- Rigid base of a scooter saddle, between the foam and a metal plate.
- Datum: saddle centre on the foam's underside; y rearward, z up.
- Cushion half widths: 28 mm at y = −67, 73 at −39, 82 at 24, 75 at 54 and 28 at 76.
- A 1 mm fabric cover comes down over the foam, and its hem is fixed round this part.
- Support plate: 138 mm wide, from y = −38 to 44, top at z = −8. Clearance holes for M6 screws at x = ±60, y = −25 and 35.
- Two more screw heads stand on the plate at x = ±14, y = −19: 10.5 mm across, 3.3 mm high.
- Rider: 1,000 N, at times half of it on the rear edge.
- Outdoors; 20 a year.

The pan fills the 8 mm between foam and plate as one solid slab, following the cushion's outline. PA12 printing gives this curved edge without a tool.

Behind the plate the pan overhangs by about 33 mm. With 500 N at its edge, the moment is about 16.5 N m; on a 130 × 8 mm section that is 12 MPa, low for PA12, so no ribs are needed.

The edge leaves 1 mm for the fabric. Below the seam it swells by 2 mm, which gives the hem a firm band to be glued to and forms a visible welt.

Four 8 mm holes at the plate's outer screw positions take brass M6 inserts, so the cushion can be unscrewed from below. The usual M6 insert for plastic needs this size: a 7 mm hole would leave only 0.5 mm of brass round the thread. Two pockets in the underside, 12 mm across and 4 mm deep, clear the other screw heads and let the pan lie flat on the plate.

CAD program (build123d, mm):

```python
"""Saddle pan."""

import math
from build123d import *

POST_Y = 410
SADDLE_Y, SADDLE_Z, SADDLE_TILT = 422, 775, 24
SADDLE_PLAN = [(0, -68), (28, -67), (55, -60), (73, -39), (81, -8), (82, 24), (75, 54), (55, 71), (28, 76), (0, 77)]
YOKE_SCREW_X = 14
SADDLE_SCREWS, PAN_T, SADDLE_PLATE_T = [(x, y) for x in (-60, 60) for y in (-25, 35)], 8, 5
SIDES = (1, -1)


def rod(d, start, end):
    way = Vector(end) - Vector(start)
    return Solid.make_cylinder(d / 2, way.length, Plane(start, z_dir=way))


SADDLE = Location((0, SADDLE_Y, SADDLE_Z), (SADDLE_TILT, 0, 0))
FABRIC_T, WELT = 1, 2  # the hem stands out under the seam
YOKE_TOP = SADDLE_Z + (POST_Y - SADDLE_Y) * math.tan(math.radians(SADDLE_TILT)) - (PAN_T + SADDLE_PLATE_T) / math.cos(math.radians(SADDLE_TILT))  # height on the scooter of the plate's underside, where the two middle screws pass through it
YOKE_SCREWS = [(side * YOKE_SCREW_X, (SADDLE.inverse() * Pos(0, POST_Y, YOKE_TOP)).position.Y) for side in SIDES]


def saddle_plan(size=1, wall=0):
    size -= wall / 78
    half = Edge.make_spline([Vector(x * size, (y - 5) * size + 5) for x, y in SADDLE_PLAN], tangents=[(1, 0, 0), (-1, 0, 0)])
    return Face(Wire([half, half.mirror(Plane.YZ)]))


def hem(wall):
    with BuildPart() as band:
        loft([Pos(0, 0, z) * saddle_plan(wall=wall - out) for z, out in ((-PAN_T, WELT), (-WELT, WELT), (0, 0))], ruled=True)
    return band.part


with BuildPart() as pan:
    add(hem(FABRIC_T))
    with Locations(*SADDLE_SCREWS):
        Hole(4)  # for brass M6 inserts
    add([rod(12, (x, y, -PAN_T), (x, y, 4 - PAN_T)) for x, y in YOKE_SCREWS], mode=Mode.SUBTRACT)

result = pan.part
```
